- Holds 100 l of water-based spray liquid on a robot that works on 15° slopes; must drain nearly empty.
- Datum: middle of the tank's floor, x to the rear.
- Cradle: a level rectangle of 28 mm pipe with 33 mm clamp sleeves, 580 × 548 mm between centres, 191 mm above the floor. The tank is lowered in from above. Pipes rise at the corners.
- Two padded bearers under the floor, 28 × 170 mm, centred at x -212 and 66.
- The deck is 115 mm below the floor. The outlet valve, at x 195, hangs from a spin-welded boss G3/4 with a 21 mm spigot; together they need 75 mm above the deck.
- Filler: at x -82, for a bought screw lid (right-hand thread, pitch 9 mm, on a 226 mm neck) and a strainer basket that needs a 217 mm bore.
- Level sensors, 68 × 88 mm, on the left wall (x -72) and the middle of the rear wall, 325 mm up; two M4 rubber nuts each, 72 mm apart.
- Ten a year; little tool money.

Spray liquid, a hollow shape and ten a year point to rotational moulding in HDPE: the mould sees no pressure and stays cheap. The wall is 5 mm all round.

Below the cradle the tank is 536 × 504 mm, which passes the sleeves with 5.5 mm a side. Above them it swells to 572 × 540 through a 45° shoulder that lies on the sleeves, so cradle and bearers share the weight. Sections of 0.26 m² over 0.19 m and 0.28 m² over 0.24 m give about 115 l, enough to keep 100 off the lid.

A sump 30 mm deep starts behind the rear bearer and leads the last liquid on the floor to a 21 mm outlet hole. Nose down on 15°, about 7.5 l stay at the front wall, out of its reach, so the tank is drained on level ground.

Ribs stiffen the floor between the bearers. They stand 6 mm up into the tank: pressed downward, they would be two troughs inside that keep 0.26 l from the sump. The liquid runs round their ends, 46 mm from the side walls.

The neck has its thread moulded on, but its bore is routed to 217 mm, since moulding leaves the inside rough in size. A raised band runs under the neck and down the sides. On the left it would tilt the sensor, so a flat pad 136 mm across stands there. The 8 mm holes for the rubber nuts are drilled.

CAD program (CadQuery, mm):

```python
"""Tank."""

import math
import cadquery as cq

SLEEVE_D = 33
CRADLE_L = 580
CRADLE_W = 548
CRADLE_Z = 691
TANK_Z, TANK_H, TANK_WALL, TANK_INSET = 500, 435, 5, 72  # the corner centres lie TANK_INSET inside the rails
TANK_CORE = (CRADLE_L / 2 - TANK_INSET, CRADLE_W / 2 - TANK_INSET)
TANK_LOW_R, TANK_WIDE_R, TANK_TOP_R, TANK_FLOOR_EDGE, TANK_TOP_EDGE = 50, 68, 57, 25, 54
TANK_BED = 0.05  # the soft 45 degree shoulder beds on the joints' sleeves
RAMP_Z = CRADLE_Z - TANK_Z + SLEEVE_D / 2 * math.sqrt(2) - (TANK_INSET - TANK_LOW_R) - TANK_BED
TANK_LEAN = math.atan2(TANK_WIDE_R - TANK_TOP_R, TANK_H - RAMP_Z - (TANK_WIDE_R - TANK_LOW_R))
BAND_W, BAND_RISE, NECK_X, NECK_D, NECK_H, NECK_COLLAR = 162, 8, -82, 226, 50, 264
NECK_PITCH, NECK_TURNS, NECK_THREAD_Z, NECK_THREAD_H = 9, 2.5, 22, 2.5  # right-handed, for the tank maker's screw lid
NECK_BORE, NECK_BORE_L = 217, 40  # routed seat of the basket
FLOOR_RIBS, FLOOR_RIB, FLOOR_RIB_H = (-128, -6), (400, 70), 6  # they stiffen the floor, and stand up into the tank so that it drains
SUMP_X, SUMP_W, SUMP_DROP, OUTLET_X, OUTLET_HOLE = (86, 266), 220, 30, 195, 21
SENSOR_Z, SENSOR_PAD_D, SENSOR_PAD_RISE, SENSOR_SIDE_X, SENSOR_SCREW_Y, WELL_NUT_D = 325, 136, 2, -72, 36, 8
X, Y, Z = cq.Vector(1, 0, 0), cq.Vector(0, 1, 0), cq.Vector(0, 0, 1)


def outline(points):
    """A sketch from corners (x, y) or (x, y, radius)."""
    sketch = cq.Sketch().polygon([p[:2] for p in (*points, points[0])])
    for p in points:
        if len(p) > 2:
            corner = cq.selectors.NearestToPointSelector((p[0], p[1], 0))
            sketch = sketch.vertices(corner).fillet(p[2]).reset()
    return sketch


def shifted(points, by):
    """The line through these points, moved to its right."""
    ways = [(cq.Vector(*b) - cq.Vector(*a)).normalized() for a, b in zip(points, points[1:])]
    normals = [cq.Vector(w.y, -w.x) for w in (ways[0], *ways, ways[-1])]
    return [
        (cq.Vector(*p) + (a + b) * (by / (1 + a.dot(b)))).toTuple()[:2]
        for p, a, b in zip(points, normals, normals[1:])
    ]


def tank_wall(way, along=0, rise=0):
    """The sensors' place on the leaning upper wall that faces this way: z out, y up."""
    core = TANK_CORE[abs(way.y) > 0]
    out = core + TANK_TOP_R + (TANK_H - SENSOR_Z) * math.tan(TANK_LEAN)
    normal = way * math.cos(TANK_LEAN) + Z * math.sin(TANK_LEAN)
    return cq.Plane(way * out + X * along + Z * SENSOR_Z + normal * rise, Z.cross(way), normal)


SENSOR_SEATS = (tank_wall(-Y, SENSOR_SIDE_X, SENSOR_PAD_RISE), tank_wall(X))


def neck_thread():
    """About the neck's axis, in half turns."""
    r, h = NECK_D / 2, NECK_THREAD_H
    helix = cq.Wire.makeHelix(NECK_PITCH, NECK_PITCH / 2, r, cq.Vector(0, 0, NECK_THREAD_Z))
    half_turn = (
        cq.Workplane("XZ")
        .polyline([
            (r - 1, NECK_THREAD_Z - 3.3),
            (r + h, NECK_THREAD_Z - 0.8),
            (r + h, NECK_THREAD_Z + 0.8),
            (r - 1, NECK_THREAD_Z + 3.3),
        ])
        .close()
        .sweep(helix, isFrenet=True)
    )
    return [
        half_turn.rotate((0, 0, 0), (0, 0, 1), 90 + 180 * k).translate((0, 0, k * NECK_PITCH / 2))
        for k in range(round(2 * NECK_TURNS))
    ]


def tank_body(wall):
    """The tank's outside, or with wall its room; z = 0 is the floor's underside."""
    a, b = TANK_CORE
    ramp = TANK_WIDE_R - TANK_LOW_R
    line = shifted([(0, TANK_H), (TANK_TOP_R, TANK_H), (TANK_WIDE_R, RAMP_Z + ramp), (TANK_LOW_R, RAMP_Z), (TANK_LOW_R, 0), (0, 0)], wall)
    radii = (TANK_TOP_EDGE - wall, 9 - wall, 4 + wall, TANK_FLOOR_EDGE - wall)
    side = outline([line[0], *((*p, r) for p, r in zip(line[1:], radii)), line[-1]])

    body = cq.Workplane(origin=(0, 0, wall)).box(2 * a, 2 * b, TANK_H - 2 * wall, centered=(True, True, False))
    for turn, (out, half) in zip((0, 90, 180, 270), ((a, b), (b, a)) * 2):
        profile = cq.Workplane("XZ", origin=(out, half, 0)).placeSketch(side)
        body = body.union(profile.extrude(2 * half).rotate((0, 0, 0), (0, 0, 1), turn))
        body = body.union(profile.revolve(90, (0, 0), (0, 1)).rotate((0, 0, 0), (0, 0, 1), turn))

    sump = (
        cq.Workplane(origin=(sum(SUMP_X) / 2, 0, wall - SUMP_DROP))
        .box(SUMP_X[1] - SUMP_X[0] - 2 * wall, SUMP_W - 2 * wall, 60 + SUMP_DROP - wall, centered=(True, True, False))
        .edges("not >Z")
        .fillet(18 - wall)
    )
    # the seam between the sump and the floor
    seam = cq.selectors.BoxSelector(
        (SUMP_X[0] - 6, -SUMP_W / 2 - 5, wall - 1), (SUMP_X[1] + 9, SUMP_W / 2 + 5, 30), boundingbox=True
    )
    body = body.union(sump).edges(seam).fillet(3 + wall)

    length, width = (size + 2 * wall * math.tan(math.radians(15)) for size in FLOOR_RIB)
    narrowing = 2 * FLOOR_RIB_H * math.tan(math.radians(60))
    for x in FLOOR_RIBS:
        rib = (
            cq.Workplane(origin=(x, 0, wall))
            .slot2D(length, width, 90)
            .workplane(offset=FLOOR_RIB_H)
            .slot2D(length - narrowing, width - narrowing, 90)
            .loft(ruled=True)
        )
        body = body.cut(rib)

    # raised band under the neck, which fades into the sides
    w, top, half = b + TANK_TOP_R + 3.5 - wall, TANK_H + BAND_RISE - wall, BAND_W / 2 + 9 - wall
    band = (
        cq.Workplane("YZ", origin=(NECK_X - half, 0, 0))
        .placeSketch(outline([(-w, SENSOR_Z - 20), (w, SENSOR_Z - 20), (w, top, 50 - wall), (-w, top, 50 - wall)]))
        .extrude(2 * half)
        .faces("|X")
        .edges("not <Z")
        .chamfer(16 - wall * (2 - math.sqrt(2)))
    )
    band = (
        band.edges()
        .filter(
            lambda e: e.BoundingBox().xlen < 0.1
            and abs(e.Center().x - NECK_X) < half - 1
            and e.Center().z > SENSOR_Z
        )
        .fillet(12 - wall)
    )
    body = body.union(band)

    r, collar = NECK_D / 2, NECK_COLLAR / 2
    neck = shifted([(r, NECK_H + wall), (r, 14), (collar - 8, 14), (collar + 14, -8), (collar + 14, -20)], wall)
    body = body.union(
        cq.Workplane("XZ", origin=(NECK_X, 0, TANK_H))
        .placeSketch(outline([(0, NECK_H + wall), neck[0], (*neck[1], 5 + wall), (*neck[2], 8 - wall), *neck[3:], (0, -20)]))
        .revolve(360, (0, 0), (0, 1))
    )
    if not wall:
        for half_turn in neck_thread():
            body = body.union(half_turn.translate((NECK_X, 0, TANK_H)))

    r = SENSOR_PAD_D / 2 - 0.2 * wall
    pad = (
        cq.Workplane("XZ")
        .polyline([(0, -wall), (r - 4, -wall), (r + 8, -wall - 6), (r + 8, -20), (0, -20)])
        .close()
        .revolve(360, (0, 0), (0, 1))
    )
    return body.union(cq.Workplane(obj=pad.val().moved(SENSOR_SEATS[0].location)))


def make_tank():
    tank = tank_body(0).cut(tank_body(TANK_WALL))
    tank = tank.cut(cq.Workplane(origin=(NECK_X, 0, TANK_H + NECK_H)).circle(NECK_BORE / 2).extrude(-NECK_BORE_L))
    tank = tank.cut(cq.Workplane(origin=(OUTLET_X, 0, -SUMP_DROP)).circle(OUTLET_HOLE / 2).extrude(2 * TANK_WALL))
    for seat in SENSOR_SEATS:
        tank = tank.cut(
            cq.Workplane(seat)
            .workplane(offset=1)
            .pushPoints([(0, -SENSOR_SCREW_Y), (0, SENSOR_SCREW_Y)])
            .circle(WELL_NUT_D / 2)
            .extrude(-2 * TANK_WALL)
        )
    return tank


result = make_tank()
```
